- The common minus of a 51.2 V vehicle supply: up to 150 A comes in from the loads' cables and leaves by one, to the shunt.
- Seven cables: shunt, four motor controllers, charger and converter. Each ends in an M5 ring lug, 11 across and 2 thick, with an upright barrel 9 across, 10 mm to one side. Each must come off singly.
- Stands on an insulating plate, 132 wide and 10 thick, with two M5 threads through it, 106 apart. Their screws are 16 long and may not stick out below.
- Datum: midway between those threads. A fuse block begins 22 to one side, the shunt 21 to the other, where the barrels point.
- Inside a closed hull that may be damp. 300 a year.

Copper carries the current in a small bar and takes threads, so each lug gets its own M5 screw straight into the metal, with no nuts beneath. The bar is laser-cut, 120 x 20 x 6, and tapped in a jig.

At a tapped hole the section is (20 - 5) x 6 = 90 mm², so 150 A makes 1.7 A/mm², which hardly warms it.

The seven holes are 13 mm apart. The lugs are 11 across, which leaves 2 mm between them, and any one can be turned out without moving its neighbour. At each end, 14 mm from the last lug, a 5.5 mm hole takes the fixing screw.

The thickness also suits the fixing: a 16 mm screw goes through 6 mm of bar and uses the plate's full 10 mm of thread without standing out below.

The bar is tinned against corrosion under the lugs.

CAD program (FreeCAD, mm):

```python
"""Busbar. The common minus; each tapped hole takes a cable lug."""

import FreeCAD as App
import Part
from FreeCAD import Vector

CLEAR = {3: 3.4, 4: 4.5, 5: 5.5, 6: 6.6, 8: 9}  # clearance holes, ISO 273 medium
BUSBAR = (120, 20, 6)
BUSBAR_WAYS = range(-39, 40, 13)
BUSBAR_FIXINGS = (-53, 53)

length, width, thickness = BUSBAR
bar = Part.makeBox(length, width, thickness, Vector(-length / 2, -width / 2, 0))
corners = [e for e in bar.Edges if abs(e.CenterOfMass.z - thickness / 2) < 1e-6]
bar = bar.makeFillet(3, corners)

holes = [Part.makeCylinder(CLEAR[5] / 2, thickness + 2, Vector(x, 0, -1)) for x in BUSBAR_FIXINGS]
holes += [Part.makeCylinder(5 / 2, thickness + 2, Vector(x, 0, -1)) for x in BUSBAR_WAYS]  # M5
bar = bar.cut(holes)

result = bar
Part.show(result)
```
